Children should see a friendly character in this solar rover, and this board is its face. It also spaces the two sides of the head. Datum: middle of the board's lower edge, level with the sides' lower edge.

- Sides: inner faces 37 apart, 2.5 thick, each with an upright slot 9.4 high and 2.4 wide, centred 9.8 up.
- Roof: lies over the board, underside 19.5 up.
- Floor: meets the back of the board from 1.5 to 4 up.
- Two eyes, readable from across a desk, that cannot come off or be swallowed.
- Fitted by hand without glue; no load beyond that push.
- Quantity: 20,000 a year.

The eyes must not be loose parts, so I mark them in the board itself. The laser that cuts the outline also scores two rings for each eye, 11.6 and 6 mm across, 0.3 mm wide and 0.3 mm deep. That saves printing and leaves nothing to peel off. The eyes are 19.6 mm apart and 10 mm up, close to mid-height, and the outer rings stay about 2.7 mm inside the board's sides.

The rest follows from the neighbours. The board is 37 mm wide, to space the sides, and 19.5 mm high, to meet the roof. It is 2.5 mm plywood, which presses into the 2.4 mm slots. One 9.5 mm tab on each side, with chamfered corners, ends flush with the outside of the head. The back is plain, so the floor can butt against it anywhere.

The part in FreeCAD (millimetres):

```python
"""Head face."""

import FreeCAD as App
import Part
from FreeCAD import Vector

PLY = 2.5  # set to each batch of sheet as measured; every slot follows it
TAB_LEAD = 0.3  # chamfer on a tab's corners
SCORE_W, SCORE_DEEP = 0.3, 0.3
HEAD_W = 42
HEAD_IN = HEAD_W - 2 * PLY
HEAD_TAB = 9.5
FACE_TAB_AT = 9.8
ROOF_AT = 19.5
EYE_PITCH, EYE_AT, EYE_D, PUPIL_D = 19.6, 10, 11.6, 6


def tabs(places, length):
    """Tabs for an outline: each stands one thickness out from its place, toward its angle."""
    tab = [
        Vector(0, -length / 2, 0),
        Vector(PLY - TAB_LEAD, -length / 2, 0),
        Vector(PLY, -length / 2 + TAB_LEAD, 0),
        Vector(PLY, length / 2 - TAB_LEAD, 0),
        Vector(PLY - TAB_LEAD, length / 2, 0),
        Vector(0, length / 2, 0),
    ]
    placed = []
    for x, y, angle in places:
        place = App.Placement(Vector(x, y, 0), App.Rotation(Vector(0, 0, 1), angle))
        placed.append([place.multVec(p) for p in tab])
    return placed


def head_board(start, end, tab_at):
    """The outline of a board that lies between the cheeks, with one tab for each."""
    right, left = tabs([(HEAD_IN / 2, tab_at, 0), (-HEAD_IN / 2, tab_at, 180)], HEAD_TAB)
    points = [Vector(-HEAD_IN / 2, start, 0), Vector(HEAD_IN / 2, start, 0)]
    points += right
    points += [Vector(HEAD_IN / 2, end, 0), Vector(-HEAD_IN / 2, end, 0)]
    points += left
    return Part.Face(Part.makePolygon(points + points[:1]))


face = head_board(0, ROOF_AT, FACE_TAB_AT).extrude(Vector(0, 0, PLY))

# the eyes
scores = []
for x in (EYE_PITCH / 2, -EYE_PITCH / 2):
    base = Vector(x, EYE_AT, PLY - SCORE_DEEP)
    for d in (EYE_D, PUPIL_D):
        outer = Part.makeCylinder((d + SCORE_W) / 2, SCORE_DEEP, base)
        inner = Part.makeCylinder((d - SCORE_W) / 2, SCORE_DEEP, base)
        scores.append(outer.cut(inner))
face = face.cut(scores)

result = face
Part.show(result)
```
